- Where it goes: on the open inner end of a drone's arm, a rectangular aluminium tube 50 x 30 mm outside and 48 x 28 mm inside, with a sawn edge.
- What it protects: two 4 mm supply wires and one 2.2 mm signal lead that enter there. Most arms swing through 60° for transport, and the leads rub on the mouth each time.
- Datum: the tube's end face. Inside, a 10 mm sleeve crosses the tube with its near side 10 mm from the face. Outside, a sponge ring begins 22 mm away.
- It must stay on through vibration and come off by hand.
- Dust, spray chemicals, sun.
- Needed: 1,800 a year.

A sawn 1 mm edge cuts insulation, so the leads should only ever touch something soft and round. I mould the guard in EPDM, which stands weather and water-based sprays.

A rim of 50 x 30 mm, 3 mm thick, covers the edge. The opening's outer corner is rounded to 1.5 mm, where the leads bend as the arm swings. About 44 x 24 mm stays open, plenty for three leads and their slack.

The plug holds by its own squeeze. It is 49.2 x 28.7 mm for a 48 x 28 mm bore, and its last 3 mm taper at 12° to just under the bore's size, so it starts by hand. It goes in 6 mm, which leaves 4 mm to the sleeve. The opening has 1° of draft so that the core draws out.

The model, in FreeCAD:

```python
"""Mouth guard. A soft rim with a round lip that covers the tube's inner end, where the leads enter. Its plug points down from z = 0."""

import math

import FreeCAD as App
import Part
from FreeCAD import Vector

ARM_W = 50
ARM_H = 30
ARM_WALL = 1
END_CAP_OVERSIZE = 1.025
GUARD_T, GUARD_PLUG, GUARD_WALL, GUARD_LIP_R = 3, 6, 2.2, 1.5


def rounded_rectangle(length, width, radius, z):
    """Wire of a rectangle with round corners, centred on the z axis."""
    x, y = length / 2, width / 2
    cx, cy = x - radius, y - radius
    up = Vector(0, 0, 1)
    return Part.Wire([
        Part.LineSegment(Vector(x, -cy, z), Vector(x, cy, z)).toShape(),
        Part.makeCircle(radius, Vector(cx, cy, z), up, 0, 90),
        Part.LineSegment(Vector(cx, y, z), Vector(-cx, y, z)).toShape(),
        Part.makeCircle(radius, Vector(-cx, cy, z), up, 90, 180),
        Part.LineSegment(Vector(-x, cy, z), Vector(-x, -cy, z)).toShape(),
        Part.makeCircle(radius, Vector(-cx, -cy, z), up, 180, 270),
        Part.LineSegment(Vector(-cx, -y, z), Vector(cx, -y, z)).toShape(),
        Part.makeCircle(radius, Vector(cx, -cy, z), up, 270, 360),
    ])


def tapered_block(length, width, radius, z, height, taper):
    """Rounded block from z to z + height that narrows by taper degrees on each side."""
    inset = abs(height) * math.tan(math.radians(taper))
    start = rounded_rectangle(length, width, radius, z)
    end = rounded_rectangle(length - 2 * inset, width - 2 * inset, radius - inset, z + height)
    return Part.makeLoft([start, end], True, True)


w, h = (round((side - 2 * ARM_WALL) * END_CAP_OVERSIZE, 1) for side in (ARM_W, ARM_H))

rim = tapered_block(ARM_H, ARM_W, 2, 0, GUARD_T, 2)
plug = Part.Face(rounded_rectangle(h, w, 2, 0)).extrude(Vector(0, 0, -GUARD_PLUG / 2))
plug_end = tapered_block(h, w, 2, -GUARD_PLUG / 2, -GUARD_PLUG / 2, 12)
guard = rim.multiFuse([plug, plug_end]).removeSplitter()

opening = tapered_block(h - 2 * GUARD_WALL, w - 2 * GUARD_WALL, 3, -GUARD_PLUG, GUARD_PLUG + GUARD_T, 1)
guard = guard.cut(opening).removeSplitter().Solids[0]

top = max(guard.Faces, key=lambda f: f.CenterOfMass.z)
lip = [wire for wire in top.Wires if not wire.isSame(top.OuterWire)][0]
guard = guard.makeFillet(GUARD_LIP_R, lip.Edges)

result = guard
Part.show(result)
```
